A trolley's foot brake is an upright rod with a rubber foot, trodden down to the floor. Design what guides the rod and carries its return spring.

Heights are from the floor. The rod stands 25 mm behind a flat steel plate that has M6 screw holes at heights 97 and 200 on the rod's line. The rod is 16 mm thick, but 12 mm over its lowest 63 mm; it drops up to 60 mm, and the 16 mm shoulder should then land and end the travel. When raised, the rubber foot stops under the housing at height 80. A spring 22 mm across sits round the rod. A release lever crosses the rod at about 244, with a short spring of its own beneath it.

If the foot skids, it drags sideways with 350 N. Mud and rain reach it. 150 a year.

Two guides and a back to screw on make a channel, so the housing is one strip of 4 mm S355MC, laser-cut and bent twice. It is 40 mm wide and 143 mm high, with 45 mm flanges. S355MC is made for cold bending; 3 mm S235 would be too weak for a hard tread, as the last paragraph shows.

The flanges guide the rod 139 mm apart. A 350 N drag at the floor then loads the lower one with 350 × 221 / 139 = 556 N and the upper one with 206 N. Closer flanges would raise both.

The upper hole is 16.5 mm. The lower is 12.5 mm, so the rod's shoulder lands on that flange, which also seats the return spring. The 6.6 mm screw holes lie 17 and 23 mm from the ends, near the flanges but clear of the bends. The spring passes 10 mm from the housing's back, room enough for low screw heads.

A hard tread sets the strip's thickness and steel. Over a hollow the shoulder lands on the lower flange with a person's weight, say 1000 N, 23 mm from the middle of the back's wall. That gives 1000 × 23 / (40 × 4² / 6) = 216 MPa, and S355MC yields at 355. A 3 mm strip of S235 would see 1000 × 23.5 / (40 × 3² / 6) = 392 MPa and bend for good, for it yields at 235. On the 4 mm flange a rod with a 12 mm end of 63 mm drops only 59 mm, so the rod's designer is asked to make that end 64 mm long, which keeps the 60 mm drop. The M6 screws are 20 mm long, to fill their lock nuts.

CAD program (CadQuery, mm):

```python
"""Brake housing. x points up, from the middle of its height, 151.5 above the floor; z points back from the plate's face."""

import cadquery as cq

CLEAR = {5: 5.5, 6: 6.6, 8: 9, 10: 11}  # clearance holes, ISO 273
CHEEK_T = 5
CHEEK_BACK = -30
BRAKE_Y = -60
HOUSING_W, HOUSING_H, HOUSING_REACH, HOUSING_T, HOUSING_R, HOUSING_Z = 40, 143, 45, 4, 3, 80  # S355MC, for the tread that lands on the lower flange
HOUSING_SCREWS = (97, 200)  # each close to a flange that guides the rod
ROD_D = 16
ROD_TIP_D = 12


def channel(inset):
    """A block open to the back, inset from the housing's outside, with its two bends rounded."""
    return (
        cq.Workplane("XY", origin=(0, 0, inset))
        .box(HOUSING_H - 2 * inset, HOUSING_W, HOUSING_REACH - inset, centered=(True, True, False))
        .edges("|Y and <Z")
        .fillet(HOUSING_R + HOUSING_T - inset)
    )


reach = CHEEK_BACK - CHEEK_T - BRAKE_Y
flanges = cq.Workplane("YZ", origin=(0, 0, reach))
housing = (
    channel(0)
    .cut(channel(HOUSING_T))
    .cut(flanges.circle((ROD_D + 0.5) / 2).extrude(HOUSING_H))
    .cut(flanges.circle((ROD_TIP_D + 0.5) / 2).extrude(-HOUSING_H))
    .cut(
        cq.Workplane("XY")
        .pushPoints([(z - HOUSING_Z - HOUSING_H / 2, 0) for z in HOUSING_SCREWS])
        .circle(CLEAR[6] / 2)
        .extrude(HOUSING_T)
    )
)

result = housing
```
